- Role: carries the coil round each end of a stator tooth; two per tooth, twelve teeth, 240,000 a year.
- Datum: stack end face z = 0, outward positive; x from the motor axis along the tooth.
- Tooth 6.8 wide; peg hole 1.6 at x 34.2.
- At the rear end the last sheet's interlocks stand 0.25 out of the end face, each 3 x 1: one at (27, 0), long way along the tooth, and two at (35.6, ±5), long way across it.
- Slot liners, 0.2 thick, stand 2.8 out of the stack along both flanks, x 23 to 33.3.
- Coil: 42 turns of 0.79 mm wire, x 23.7 to 32.7, up to 3.6 deep, wound under tension.
- At the rear end only: two pins, 1.2 x 9, at (33.9, ±2.3). Three turns of wire are wrapped on each, and both are soldered into a 2 mm board whose underside is at z 7.7. Pins stand 1 mm proud of it.
- Bore of the housing round the coil ends: 72.6. At the front end it steps in at z 8, to 66.5 at the narrowest.
- Potted afterwards; the winding may reach 155 °C.

Soldering heat beside the pins and a 155 °C winding call for PPS-GF40, moulded. One shape serves both ends, so one mould makes all 240,000; the front ones simply stay without pins, and their cheeks clear the housing's step by 0.3 mm.

A saddle 3.6 mm high with 0.7 mm edge radii leads the wire over the tooth. It is cored from the stack's side to keep its walls near 1.8 mm, and the hollow clears the interlock on the tooth. Two cheeks, 7.7 mm high, hold the coil's sides: the inner one 10.6 mm wide, the outer one 15. They end level with the board, which rests on them.

The pin holes are 1.19 mm for a press fit and stop at z 1.7, so a 9 mm pin ends at 10.7, 1 mm above the board. From z 5.2 up, a 7.8 mm wide gap in the outer cheek gives the wrapped wire room below the board.

Rebates 2.9 mm high take the liners. A tapered peg, 1.5 mm at its root and 2.5 long, locates the part until the coil holds it.

The part in CadQuery (millimetres):

```python
"""Tooth insulator."""

import math
import cadquery as cq

TOOTH_W = 6.8
SLOT_IN = 23
SLOT_OUT = 33.3
PEG_AT = 34.2
PEG_D = 1.5
PEG_L = 2.5
LINER_R = 0.6
LINER_STAND = 2.8  # beyond each end of the stack: 3 from wire to core, round the liner's end
LAP_H = LINER_STAND + 0.1
SADDLE_H, SADDLE_R, SADDLE_WALL, CHEEK_H = 3.6, 0.7, 1.8, 7.7  # tooth insulator
CHEEK_IN, CHEEK_OUT, CHEEK_WIDTHS = 22, 35.3, (10.6, 15)
COIL_IN, COIL_STEP, COIL_BUILDS = 23.7, 3, (2.2, 2.9, 3.6)  # 42 turns in three steps of 3, 4 and 5 nested layers, 0.79 over the enamel
COIL_OUT = COIL_IN + COIL_STEP * len(COIL_BUILDS)
TERMINAL_AT = (33.9, 2.3)
TERMINAL_D = 1.2
TERMINAL_FLOOR = 1.7
TERMINAL_FIT = 0.01
WRAP_D = 2.8
WRAP_FLOOR = 5.2
WRAP_ROOM = 7.8
TERMINALS = [(TERMINAL_AT[0], side * TERMINAL_AT[1]) for side in (-1, 1)]


def liner_rebates():
    return (
        cq.Workplane("XY")
        .pushPoints([((SLOT_IN + SLOT_OUT) / 2, side * TOOTH_W) for side in (1, -1)])
        .box(SLOT_OUT - SLOT_IN + 0.2, TOOTH_W, LAP_H, centered=(True, True, False))
    )


def make_tooth_insulator():
    """A cored saddle between two cheeks, standing on the end of a stack."""
    saddle = (
        cq.Workplane("YZ", origin=(CHEEK_IN + 0.5, 0, 0))
        .center(0, SADDLE_H / 2)
        .rect(TOOTH_W, SADDLE_H)
        .extrude(COIL_OUT - CHEEK_IN)
        .edges("|X and >Z")
        .fillet(SADDLE_R)
    )
    inner_cheek = (
        cq.Workplane("XY")
        .center((CHEEK_IN + COIL_IN) / 2, 0)
        .rect(COIL_IN - CHEEK_IN, CHEEK_WIDTHS[0])
        .extrude(CHEEK_H, taper=1)
    )
    half_width = CHEEK_WIDTHS[1] / 2
    corner_x = math.sqrt(CHEEK_OUT**2 - half_width**2)
    outer_cheek = (
        cq.Workplane("XY")
        .moveTo(COIL_OUT, -half_width)
        .lineTo(corner_x, -half_width)
        .threePointArc((CHEEK_OUT, 0), (corner_x, half_width))
        .lineTo(COIL_OUT, half_width)
        .close()
        .extrude(CHEEK_H, taper=1)
    )
    core = (
        cq.Workplane("XY", origin=((COIL_IN + COIL_OUT) / 2 - 0.5, 0, 0))
        .placeSketch(
            cq.Sketch()
            .rect(COIL_OUT - COIL_IN - 1, TOOTH_W - 2 * SADDLE_WALL)
            .vertices()
            .fillet(LINER_R)
        )
        .extrude(SADDLE_H - SADDLE_WALL, taper=1)
    )
    wrap_room = (
        cq.Workplane("XY", origin=(TERMINAL_AT[0], 0, WRAP_FLOOR))
        .rect(2 * WRAP_D, WRAP_ROOM)
        .extrude(CHEEK_H, taper=-1)
    )
    terminal_holes = (
        cq.Workplane("XY", origin=(0, 0, TERMINAL_FLOOR))
        .pushPoints(TERMINALS)
        .circle((TERMINAL_D - TERMINAL_FIT) / 2)
        .extrude(CHEEK_H)
    )
    peg = cq.Workplane(
        obj=cq.Solid.makeCone(PEG_D / 2 - 0.1, PEG_D / 2, PEG_L, pnt=cq.Vector(PEG_AT, 0, -PEG_L))
    )
    return (
        saddle.union(inner_cheek)
        .union(outer_cheek)
        .cut(liner_rebates())
        .cut(core)
        .cut(wrap_room)
        .cut(terminal_holes)
        .union(peg)
    )


result = make_tooth_insulator()
```
